- The tube between a welding robot's roll reducer and the fork that holds its wrist.
- Datum: the reducer's output face, on the roll axis; x forward.
- Rear: output ring 142 diameter, M6 threads on a 128 circle at 0°, ±32°, 180° and 180° ± 32° from the horizontal; 6 pin 64 below the axis. The elbow's still face stands at x −5.
- Front: the fork's face at x 400, with a 96 pilot 4 long, M6 threads on a 124 circle at the same angles, and a 6 pin 58 below.
- Inside: leads coiled to 63 diameter, from x 54 to 338.
- A 6 mm setting gauge enters from above, at x 9.
- Bending at the rear face: 230 N m at rest, about twice that in motion. Roll torque: 150 N m peak.
- Spatter and knocks from fixtures.
- Yearly need: 1,500.

Weight here loads every joint behind it, so I choose aluminium: A356, sand cast over one core that comes out through both ends.

The neck narrows to 120 mm high by 94 wide with a 7 mm wall. That leaves about 106 × 80 inside, ample for the 63 mm coil. Its section modulus is near 70 cm³ upright and 60 cm³ when it has rolled onto its side, so 460 N m gives at most about 8 MPa; the section is there for stiffness and for the leads.

The ends widen to a 156 mm ring and a 140 mm flange. All bolts lie to the left and right, so their heads sit beside the neck in pockets milled from the two sides, where a key reaches them. Above and below, the neck itself grows to 148 mm high at the rear and so runs into the ring.

The rear face stands 4 mm behind the datum, so its 142 mm bore takes the output ring and centres the piece. That leaves 1 mm to the still elbow. A 96 mm bore does the same for the fork.

The part in CadQuery (millimetres):

```python
"""Forearm. The origin lies on the roll axis, 300 behind the reducer's output face; x is forward and z up."""

import math
import cadquery as cq

DRAFT = 1.5
SLIP = 0.02  # play over a dowel, and of a bearing's ring that is set in retaining compound
M6_CLEAR = 6.6
POINT = 0.3  # length of a 118 degree drill point, in diameters


def polar(r, angle):
    return r * math.cos(math.radians(angle)), r * math.sin(math.radians(angle))


def spun(points):
    """A section (x, r) revolved about X."""
    return cq.Workplane("XY").polyline(points).close().revolve(360, (0, 0, 0), (1, 0, 0))


def drilled(at, turn, d, depth):
    """A drilled hole from a point. turn: about Y, from straight up; depth: of its full diameter."""
    points = [(0, 0), (d / 2, 0), (d / 2, depth), (0, depth + POINT * d)]
    hole = cq.Workplane("XZ").polyline(points).close().revolve(360, (0, 0, 0), (0, 1, 0))
    return hole.rotate((0, 0, 0), (0, 1, 0), turn).translate(at)


def section(x, y0, y1, z0, z1, n, mid, slope):
    """The outline across X at x: y0 to y1 wide at height mid, z0 to z1 high. n: 2 an ellipse, 3 full, 6 nearly square. Both halves lean in from mid by slope, the draft."""
    y, half, edges = (y0 + y1) / 2, (y1 - y0) / 2, []
    for high in (z1 - mid, z0 - mid):
        lean = min(slope * abs(high), 0.6 * half)
        turns = [k * math.pi / 400 for k in range(401)]
        rise = [abs(math.sin(t)) ** (2 / n) if 0 < k < 400 else 0 for k, t in enumerate(turns)]
        fine = [
            cq.Vector(x, y + (half - lean * r) * math.copysign(abs(math.cos(t)) ** (2 / n), math.cos(t)), mid + high * r)
            for t, r in zip(turns, rise)
        ]
        run = [0]
        for a, b in zip(fine, fine[1:]):
            run.append(run[-1] + (b - a).Length)
        points, i = [fine[0]], 0
        for k in range(1, 12):
            s = run[-1] * k / 12
            while run[i + 1] <= s:
                i += 1
            points.append(fine[i] + (fine[i + 1] - fine[i]) * ((s - run[i]) / (run[i + 1] - run[i])))
        points.append(fine[-1])
        ways = [cq.Vector(0, -lean, way * high).normalized() * (run[-1] / 12) for way in (1, -1)]
        edges.append(cq.Edge.makeSpline(points, tangents=ways, parameters=list(range(13)), scale=False))
    return cq.Wire.assembleEdges(edges)


def even(rows):
    """Rows at even steps, on curves that pass through the given ones and never overshoot them: a loft through uneven sections bulges."""
    steps = [math.hypot(b[0] - a[0], max(abs(v - u) for u, v in zip(a[1:5], b[1:5]))) for a, b in zip(rows, rows[1:])]
    rates = [[(v - u) / h for u, v in zip(a, b)] for a, b, h in zip(rows, rows[1:], steps)]
    slopes = [rates[0], *([2 * p * q / (p + q) if p * q > 0 else 0 for p, q in zip(a, b)] for a, b in zip(rates, rates[1:])), rates[-1]]
    out, count = [], min(max(round(sum(steps) / 15), 20), 40)
    for i in range(count):
        s, k = i * sum(steps) / (count - 1), 0
        while k < len(steps) - 1 and s > steps[k]:
            s, k = s - steps[k], k + 1
        t, h = s / steps[k], steps[k]
        out.append([
            (1 + 2 * t) * (1 - t) ** 2 * a + t * (1 - t) ** 2 * h * p + t * t * (3 - 2 * t) * b + t * t * (t - 1) * h * q
            for a, b, p, q in zip(rows[k], rows[k + 1], slopes[k], slopes[k + 1])
        ])
    return out


def inset(rows, wall, past):
    """The rows of the room inside a wall, which runs past both ends."""
    out = []
    for k, r in enumerate(rows):
        a, b = rows[max(k - 1, 0)], rows[min(k + 1, len(rows) - 1)]
        sides = [r[i] + wall * math.hypot(1, (b[i] - a[i]) / (b[0] - a[0])) * (1 if i % 2 else -1) for i in range(1, 5)]
        out.append((r[0], *sides, *r[5:]))
    out[0] = (out[0][0] - past, *out[0][1:])
    out[-1] = (out[-1][0] + past, *out[-1][1:])
    return out


def body(rows, wall=0.0, past=1.0):
    """A smooth solid along X through rows (x, y0, y1, z0, z1, n, mid). With wall: the room inside."""
    rows = even(inset(rows, wall, past) if wall else rows)
    wires = []
    for k, r in enumerate(rows):
        a, b = rows[max(k - 1, 0)], rows[min(k + 1, len(rows) - 1)]
        steep = min(math.hypot(1, max(abs(b[1] - a[1]), abs(b[2] - a[2])) / (b[0] - a[0])), 4)
        wires.append(section(*r, math.tan(math.radians(DRAFT)) * steep).moved(cq.Location(ALONG_X)))
    return cq.Workplane(obj=cq.Solid.makeLoft(wires))


ALONG_X = cq.Plane.named("XZ")  # rows (x, bottom, top, left, right), parted at y = 0
CASE_FRONT = 295
NECK_REAR, NECK_FRONT = CASE_FRONT + 1, 700
R_OUTPUT = 300  # the R reducer's output face
NECK = [
    (312, -73, 75, -50, 50, 2.2, 0),
    (345, -70, 73, -48, 48, 2.4, 0),
    (420, -54, 71, -47, 47, 2.9, 0),
    (520, -51, 69, -47, 47, 3.1, 0),
    (640, -53, 67, -47, 47, 2.9, 0),
    (690, -62, 66, -48, 48, 2.4, 0),
]
NECK_WALL = 7
NECK_RING, NECK_FLANGE, NECK_PILOT = 156, 140, 96
NECK_ANGLES = (-32, 0, 32, 148, 180, 212)
NECK_REAR_BORE = 142
NECK_REAR_SPOTS, NECK_REAR_GRIP = [polar(64, a) for a in NECK_ANGLES], 14
NECK_FRONT_SPOTS, NECK_FRONT_GRIP = [polar(62, a) for a in NECK_ANGLES], 11
DOWEL, DOWEL_LENGTH = 6, 16
EDGE = 0.5


def forearm_skin():
    a, b = NECK_RING / 2, NECK_FLANGE / 2
    ring = spun([(NECK_REAR, 0), (NECK_REAR, a), (318, a), (322, a - 2), (325, a - 8), (334, 44), (334, 0)])
    flange = spun([(668, 0), (668, 42), (682, b - 8), (685, b - 2), (689, b), (NECK_FRONT, b), (NECK_FRONT, 0)])
    return body(NECK).union(ring).union(flange)


def forearm_room():
    middle = cq.Workplane("XY").box(680 - 318, 198, 198).translate(((318 + 680) / 2, 0, 0))
    rear = cq.Workplane("YZ", origin=(NECK_REAR - 30, 0, 0)).circle(72 / 2).extrude(330 - NECK_REAR + 30)
    front = cq.Workplane("YZ", origin=(670, 0, 0)).circle(76 / 2).extrude(NECK_FRONT + 30 - 670)
    return body(NECK, NECK_WALL).intersect(middle).union(rear).union(front)


def seat(x, way, d, depth):
    """A machined bore with a broken edge, into the face at x."""
    r = d / 2
    return spun([(x - way, 0), (x - way, r + EDGE), (x, r + EDGE), (x + way * EDGE, r), (x + way * depth, r), (x + way * depth, 0)])


forearm = (
    forearm_skin()
    .cut(forearm_room())
    .cut(seat(NECK_REAR, 1, NECK_REAR_BORE, R_OUTPUT - NECK_REAR))
    .cut(seat(NECK_FRONT, -1, NECK_PILOT, 5))
)

# For the heads of the bolts on either side
for spots, face, way in (
    (NECK_REAR_SPOTS, R_OUTPUT + NECK_REAR_GRIP, 1),
    (NECK_FRONT_SPOTS, NECK_FRONT - NECK_FRONT_GRIP, -1),
):
    for y, z in spots[:3]:
        floor = round(y - 5.5, 1)
        pocket = cq.Workplane("XY").box(28, 40, 20).edges("|Y").fillet(5)
        for side in (1, -1):
            forearm = forearm.cut(pocket.translate((face + way * 14, side * (floor + 20), z)))

# Bolts
forearm = forearm.cut(
    cq.Workplane("YZ", origin=(R_OUTPUT - 0.5, 0, 0))
    .pushPoints(NECK_REAR_SPOTS)
    .circle(M6_CLEAR / 2)
    .extrude(NECK_REAR_GRIP + 0.5)
).cut(
    cq.Workplane("YZ", origin=(NECK_FRONT - NECK_FRONT_GRIP, 0, 0))
    .pushPoints(NECK_FRONT_SPOTS)
    .circle(M6_CLEAR / 2)
    .extrude(NECK_FRONT_GRIP + 0.5)
)

# Dowels, and the hole for the gauge by which the encoder is zeroed
forearm = (
    forearm.cut(drilled((R_OUTPUT, 0, -64), 90, DOWEL + SLIP, DOWEL_LENGTH / 2 + 1))
    .cut(drilled((NECK_FRONT, 0, -58), -90, DOWEL + SLIP, DOWEL_LENGTH / 2 + 1))
    .cut(drilled((309, 0, NECK_RING / 2), 180, 6, 8))
)

result = forearm
```
